A shut-off valve for hot acids, alkalis and ultrapure water closes by pressing a flexible wall onto a weir. Design that wall. Heights are from the plane under its rim.

- Weir crest: dished 5.5 mm deep over 44 mm; radius 26.75 mm in the middle, turning into 20 mm towards the rim.
- Rim: sits in a 55.2 mm pocket on two lands, at radii 22 to 23.4 and 25.6 to 27.6 mm. A clamping face, pressed on the rim by a union nut with 1 mm of take-up, rests at 3.2 mm; a ridge on it reaches 0.3 mm lower opposite the inner land.
- Behind it lies a rubber pad, 3 mm thick and 50.4 mm across, which must be kept from spreading.
- Lifted 8 mm by an M6 steel stud that ends 0.5 mm below the plane and has a 2 mm cross pin at 7 mm. Pull up to 90 N.
- Line pressure 6 bar at room temperature, falling to about 2 bar at 90 °C; liquid 5 to 90 °C; no metal may be wetted.
- 100,000 cycles; 6,000 pieces a year.

PTFE withstands all these liquids and bends repeatedly. I turn the part from rod and mill its dry side while the wetted face lies in shaped jaws.

The web is 0.7 mm thick and follows the weir's dish, so it lies on the crest unstretched. The stiff boss keeps its dished underside, so the web would only become taut with its centre about 4 mm above the rim; an 8 mm lift ends at 2.5 mm, so it bends without stretching.

A solid lip, 2 mm wide and 3.2 mm high, fills the clamping gap over the outer land. It pens the rubber in and its height sets how far the rubber is squeezed. The ridge on the clamping face loads the inner land through the rubber.

The stud goes into an 11 mm boss with a 2.5 mm radius at its foot. The hole stops 2 mm short of the wetted face, and a cross hole takes the pin.

The part in build123d (millimetres):

```python
"""Diaphragm. Drawn as it lies on the weir; z = 0 is the sealing lands."""

from math import atan, cos, sin
from build123d import *

RIM_D = 55
DISH_R, DISH_H, DISH_BLEND = 22, 5.5, 20
WEB_T, LIP_W, LIP_BEVEL, BOSS_D, BOSS_H, BOSS_BLEND, BOSS_HOLE = 0.7, 2, 0.8, 11, 10, 2.5, 13.5
CUSHION_T = 3
RIM_SQUEEZE = 0.5
STUD_D = 6
STUD_PITCH = 1
STUD_ANCHOR = 10.5
PIN_D = 2
PIN_DROP = 3
CLAMP_H = WEB_T + CUSHION_T - RIM_SQUEEZE


def outline(*points):
    """A closed figure in the XZ plane; a third number rounds that corner."""
    with BuildSketch(Plane.XZ) as sketch:
        Polygon(*[point[:2] for point in points], align=None)
        for x, z, radius in (point for point in points if len(point) == 3):
            fillet(sketch.vertices().sort_by_distance((x, z))[0], radius)
    return sketch.sketch


def dish(offset):
    """The weir's crest, raised by offset: its centre, turning point and rim, and the radii between them."""
    radius = (DISH_R**2 + DISH_H**2) / (2 * DISH_H) - DISH_BLEND - offset
    angle, low = 2 * atan(DISH_H / DISH_R), offset - DISH_H
    turn = (radius * sin(angle), low + radius * (1 - cos(angle)))
    return (0, low), turn, (DISH_R, offset), radius, DISH_BLEND + offset


def dished(offset, reach, level):
    """The half section between the raised crest and a level over or under it."""
    centre, turn, rim, radius, blend = dish(offset)
    with BuildSketch(Plane.XZ) as sketch:
        with BuildLine():
            RadiusArc(centre, turn, -radius)
            RadiusArc(turn, rim, blend)
            Polyline(rim, (reach, offset), (reach, level), (0, level), centre)
        make_face()
    return sketch.sketch


def boss_on_web(level):
    """The half section under the diaphragm's dry face, down to a level."""
    with BuildSketch(Plane.XZ) as section:
        add(Plane.XZ.to_local_coords(dished(WEB_T, RIM_D / 2 - LIP_W, level)))
        with Locations((0, level)):
            Rectangle(BOSS_D / 2, BOSS_H - level, align=Align.MIN)
        fillet(section.vertices().sort_by_distance((BOSS_D / 2, WEB_T - DISH_H))[0], BOSS_BLEND)
    return section.sketch


rim = RIM_D / 2
with BuildPart() as diaphragm:
    revolve(boss_on_web(-2 * DISH_H))
    revolve(dished(0, rim, -2 * DISH_H), mode=Mode.SUBTRACT)
    # A solid lip, which the union nut presses on the outer land; it pens the cushion in and sets its squeeze
    revolve(outline((rim - LIP_W, 0), (rim - LIP_BEVEL, 0), (rim, LIP_BEVEL), (rim, CLAMP_H), (rim - LIP_W, CLAMP_H)))
    with Locations((0, 0, BOSS_H)):
        CounterBoreHole((STUD_D - STUD_PITCH) / 2, STUD_D / 2, STUD_ANCHOR + 1.5 * STUD_PITCH, BOSS_HOLE)
    with Locations(Plane.XZ.shift_origin((0, 0, BOSS_H - PIN_DROP))):
        Hole(PIN_D / 2)

result = diaphragm.part
```
